In a battery cabinet, each pull-out steel tray carries two columns of up to four lead-acid blocks, and we need the soft layer between one column and the tray's floor. That floor is 724 mm long and 263 mm wide, with an inside bend radius of 1.5 mm along both ends and one side; M6 screws pass through it on the centre line, at the middle and 184 mm to either side, and their length allows a layer of 4 mm at most. A block stands on 259 x 168 mm, weighs 21 kg and is pressed down with a further 200 N or so, in a room of up to 40 C where traces of acid are possible; we use 10,000 layers a year.

The layer has to cushion and grip heavy blocks on thin sheet, and stay flat in its bay.

- **Material:** EPDM rubber grips the blocks, evens out the floor and withstands dilute acid. The pressure is small: (21 x 9.81 + 200) N / (259 x 168 mm²) = 0.009 N/mm².
- **Process:** a flat outline with round holes suits a steel-rule die, which is cheap enough for 10,000 a year.
- **Outline:** 720 x 260 mm. This leaves 2 mm at each end and at least 1.5 mm at the sides, so the edges don't climb the bend radii. One piece serves the whole column.
- **Thickness:** 3 mm, within the 4 mm that the screws allow.
- **Holes:** three of 8 mm at a pitch of 184 mm. They clear an M6 screw by 1 mm all round, so a turning screw doesn't drag the rubber. The pattern is symmetrical, and the liner can be laid either way round.

CAD program (CadQuery, mm):

```python
"""Shelf liner."""

import cadquery as cq

PANEL_HOLE = 8  # clears an M6 screw by 1 all round
DEPTH = 830
SKIN = 1.5
DOOR_DEPTH = 21
DOOR_GAP = 4
BODY_Y = (DEPTH - DOOR_DEPTH - DOOR_GAP) / 2
RETURN_PLAY = 1
FRAME_Y = BODY_Y - SKIN - RETURN_PLAY
BLOCK_W = 169
ROW_GAP = 15
ROW_PITCH = BLOCK_W + ROW_GAP
TRAY_T = 1.5
SPACER_W = 12
TRAY_L = 4 * ROW_PITCH - SPACER_W + 2 * TRAY_T
BAY_Y = FRAME_Y - TRAY_L / 2
ROW_Y = [BAY_Y + ROW_PITCH * (k - 1.5) for k in range(4)]
GAP_Y = [y + ROW_PITCH / 2 for y in ROW_Y[:-1]]
LINER_L, LINER_W, LINER_T, LINER_R = 720, 260, 3, 3

liner = (
    cq.Workplane("XY")
    .box(LINER_W, LINER_L, LINER_T, centered=(True, True, False))
    .edges("|Z")
    .fillet(LINER_R)
    .faces(">Z")
    .workplane(origin=(0, 0, 0))
    .rarray(1, ROW_PITCH, 1, len(GAP_Y))
    .hole(PANEL_HOLE)
)

result = liner
```
